Three small rockers on a figure's lift bar turn the strokes of push rods into kicks and arm swings. When the case is turned over they could fall out of reach of the limbs. One gate on the back of the bar must hold them in range. Datum: the rockers' common pivot axis for heights, the bar's centre for x.

- The gate's front face is 18 mm behind the pivot.
- Each rocker ends in a finger 1 mm thick, at x = -2, 2 and 4. When level, it spans 2.0 to 0.8 mm below the pivot.
- All rockers stop at 1 degree down. The outer two, for the legs, stop at 6.5 degrees up and the middle one at 4.5; in use they reach about 5.3 and 3.5.
- Each tail stays over its rod within 0.1 mm.
- The bar has a tenon 1 mm wide and 0.8 mm long, from 1.5 mm below to 0.5 mm above the pivot.
- 40 a year.

Three fingers, each to be held sideways and stopped both ways, suggest three windows in one plate. It is laser cut from 0.8 mm brass C260, the tenon's length, then tumbled and painted black.

Each window is 1.2 mm wide for a 1 mm finger, which gives the 0.1 mm on each side. Sill and lintel follow from the angles at the plate's rear face, 18.8 mm from the pivot. One degree down puts the common sill at -2.33 mm. The lintels come at 1.34 mm for the legs and 0.68 mm for the arms. Each rocker thus has about a degree to spare above its working stroke, so sill and lintels touch nothing in normal play.

A fourth opening, 1.1 x 2.1 mm, fits the bar's tenon and sets the gate's height and angle before it is glued. Webs of about 0.8 mm remain between openings and round the edge, so the plate is only 8.8 mm wide.

The model, in FreeCAD:

```python
"""Rocker gate. A window for each rocker's finger keeps its tail over its rod, and stops it both ways while the case is turned over for winding.

Here y is the height over the pivot axis, the bar's centre lies at x = -5.5, and z runs forward from the gate's rear face."""

import math
import FreeCAD as App
import Part
from FreeCAD import Vector

FIGURE_X = -4.5
STATIONS = [FIGURE_X + offset for offset in (-3, -1, 1, 3)]
LEVER_T = 1
LEVER_SLOT = 1.2
ROD_Y = 32.5
BAR_W = 3
ROCKER_Y = 16
GATE_T, GATE_WEB, TAIL_FINGER, TENON = 0.8, 0.8, (-2, -0.8), (-1.5, 0.5)  # finger and tenon by their heights over the rocker pin
ROCKER_DROP, ROCKER_RISES = -1, (6.5, 4.5, 6.5)  # degrees, for left leg, arms and right leg
LIMB_STATIONS = [STATIONS[k] for k in (0, 2, 3)]
GATE_Y = ROD_Y + BAR_W / 2

def edge(height, angle):
    return round(height / math.cos(math.radians(angle)) + (GATE_Y + GATE_T - ROCKER_Y) * math.tan(math.radians(angle)), 2)

sill, lintels = edge(TAIL_FINGER[0], ROCKER_DROP), [edge(TAIL_FINGER[1], rise) for rise in ROCKER_RISES]

width = STATIONS[3] - STATIONS[0] + LEVER_SLOT + 2 * GATE_WEB
height = max(lintels) - sill + 2 * GATE_WEB
gate = Part.makeBox(width, height, GATE_T, Vector(FIGURE_X - width / 2, sill - GATE_WEB, 0))
gate = gate.makeFillet(GATE_WEB, [e for e in gate.Edges if e.BoundBox.ZLength > GATE_T / 2])

windows = [Part.makeBox(LEVER_SLOT, lintel - sill, GATE_T, Vector(x - LEVER_SLOT / 2, sill, 0))
           for x, lintel in zip(LIMB_STATIONS, lintels)]
tenon_w, tenon_h = LEVER_T + 0.1, TENON[1] - TENON[0] + 0.1
windows.append(Part.makeBox(tenon_w, tenon_h, GATE_T, Vector(STATIONS[1] - tenon_w / 2, sum(TENON) / 2 - tenon_h / 2, 0)))

result = gate.cut(windows)
Part.show(result)
```
